A robot's back is a thin ABS shell that a technician removes from behind. This part fixes its lower half to a sheet-metal panel inside. Datum: midway between the panel's two M4 nuts, on the panel's rear face.

- Nuts at x = ±146, height 0.
- Shell: its inner surface is about 83 mm behind the panel at x = ±146 and 130 mm in the middle. It has 9 mm holes in line with the nuts.
- An opening in the shell for a push pad has its top edge 13.5 mm below the nuts. Nothing may overhang it.
- Load: a 75 N pull on the shell, shared by two screws.
- The screws must not drop inside the shell's hollow when loosened with a long key.
- 100 a year, indoors, without tooling.

The shell stands 83 mm off the panel where it must be held, and its surface curves both ways. A sintered PA12 part spans that distance and matches the curve with no tool.

A band 2 mm thick is glued inside the shell. It is 22 mm high and 320 mm long and spreads the pull over a wide area. Its lower edge lies 11 mm below the screws, so it clears the pad's opening by 2.5 mm.

From the band a 14 mm boss runs to each nut. It is bored to 9 mm from the shell down to a floor 4 mm thick with a 4.5 mm hole. An M4 × 8 screw goes in from outside, and the bore guides screw and key and keeps a loosened screw from falling aside. The head bears on about 29 mm² of the floor, so 38 N presses with only 1.3 MPa. Thin fins brace the bosses toward the sides.

The model, in CadQuery:

```python
"""Back rib low. Origin: on the floor under the robot's middle; z is up and +y is to the rear. The brief's datum lies at (0, -8, 1058)."""

import math
import cadquery as cq

WALL = 3  # formed ABS
PRINT_WALL = 2
BOND = 0.1  # glue line
LEAN = 0.05  # draft of a formed half at its rim
TORSO_ROWS = ((870, 0, 113, -172, 68), (925, 0, 123, -182, 86), (975, 0, 143, -186, 104), (1030, 0, 168, -183, 119), (1090, 0, 188, -166, 130),
              (1140, 0, 190, -144, 132), (1175, 0, 173, -122, 128), (1200, 0, 141, -99, 121), (1225, 0, 98, -70, 108), (1254, 0, 48, -34, 86))
TORSO_SECTIONS = 49
TORSO_FULL = 0.2  # fullness of the rear half
DRIVER_HOLE = 9  # lets a shell screw and its key through
CLEAR = {2.5: 2.9, 3: 3.4, 4: 4.5, 5: 5.5, 6: 6.6, 8: 8.5}  # clearance holes
TUBE = 20
SHEET = 2
COLUMN_Y = -20
CHEST_PANEL_Y = COLUMN_Y + TUBE / 2
BACK_LOW = (146, 1058)
BOSS_D, BOSS_FLOOR = 14, 4
FAR = 400  # reaches past any shell


def through(rows, w):
    """The row at w, on curves that pass through the given rows and never overshoot them."""
    k = min(max(sum(r[0] <= w for r in rows) - 1, 0), len(rows) - 2)
    rate = lambda i: [(b - a) / (rows[i + 1][0] - rows[i][0]) for a, b in zip(rows[i], rows[i + 1])]
    slope = lambda i: [2 * p * q / (p + q) if p * q > 0 else 0 for p, q in zip(rate(max(i - 1, 0)), rate(min(i, len(rows) - 2)))]
    h = rows[k + 1][0] - rows[k][0]
    t = (w - rows[k][0]) / h
    return [(1 + 2 * t) * (1 - t) ** 2 * a + t * (1 - t) ** 2 * h * p + t * t * (3 - 2 * t) * b + t * t * (t - 1) * h * q
            for a, b, p, q in zip(rows[k], rows[k + 1], slope(k), slope(k + 1))]


def between(rows, w):
    """The same row, faired so that highlights run on without a kink."""
    return [sum(v) / 16 for v in zip(*([share * size for size in through(rows, w + 4 * k)] for k, share in zip(range(-2, 3), (1, 4, 6, 4, 1))))]


def skin_point(w, turn, depth):
    """The point of the skin in the section at w; turn runs from 0 to pi, rim to rim; depth is measured square to the surface."""

    def outside(w, turn):
        _, middle, half, _, rear = between(TORSO_ROWS, w)
        s = math.sin(turn)
        return cq.Vector(middle + half * math.cos(turn) * (1 - LEAN * s + TORSO_FULL * s * s), s * rear, w)

    point, source = outside(w, turn), w
    for _ in range(4):
        normal = (outside(source, turn + 0.001) - outside(source, turn - 0.001)).cross(outside(source + 2, turn) - outside(source - 2, turn)).normalized()
        point, source = outside(source, turn) - normal * depth, w + normal.z * depth
    return cq.Vector(point.x, point.y if 0 < turn < math.pi else 0, w)


def skin(depth):
    """The rear half of the torso as one solid, its surface lying depth under the outside."""
    low, high = TORSO_ROWS[0][0], TORSO_ROWS[-1][0]
    sections = []
    for i in range(TORSO_SECTIONS):
        w = low + (high - low) * i / (TORSO_SECTIONS - 1)
        points = [skin_point(w, math.pi * (k / 16), depth) for k in range(17)]
        sections.append(cq.Wire.assembleEdges([
            cq.Edge.makeSpline(points, parameters=list(range(17))),
            cq.Edge.makeLine(points[-1], points[0]),
        ]))
    return cq.Workplane(obj=cq.Solid.makeLoft(sections))


def plane_at(y):
    """A workplane across the rib; a negative extrusion runs to the rear."""
    return cq.Workplane("XZ", origin=(0, y, 0))


LINING = WALL + BOND

length, height = 320, 22
x, z = BACK_LOW
bosses = [(x, z), (-x, z)]
face = CHEST_PANEL_Y + SHEET
start = 2

# A strip against the inside of the shell
rib = plane_at(start + 1).center(0, z).rect(length, height).extrude(-FAR)
rib = rib.cut(skin(LINING + PRINT_WALL))

# Bosses, each with a web out to the end of the strip
web = length / 2 - x
web_x = x + web / 2
rib = (
    rib.union(plane_at(start).pushPoints(bosses).circle(BOSS_D / 2).extrude(-FAR))
    .union(plane_at(start + 2).pushPoints([(web_x, z), (-web_x, z)]).rect(web, PRINT_WALL).extrude(-FAR))
    .intersect(skin(LINING))
    .union(plane_at(face).pushPoints(bosses).circle(BOSS_D / 2).extrude(face - start))
)

# Screw holes
rib = (
    rib.cut(plane_at(0).pushPoints(bosses).circle(CLEAR[4] / 2).extrude(FAR, both=True))
    .cut(plane_at(face + BOSS_FLOOR).pushPoints(bosses).circle(DRIVER_HOLE / 2).extrude(-FAR))
)

result = rib
```
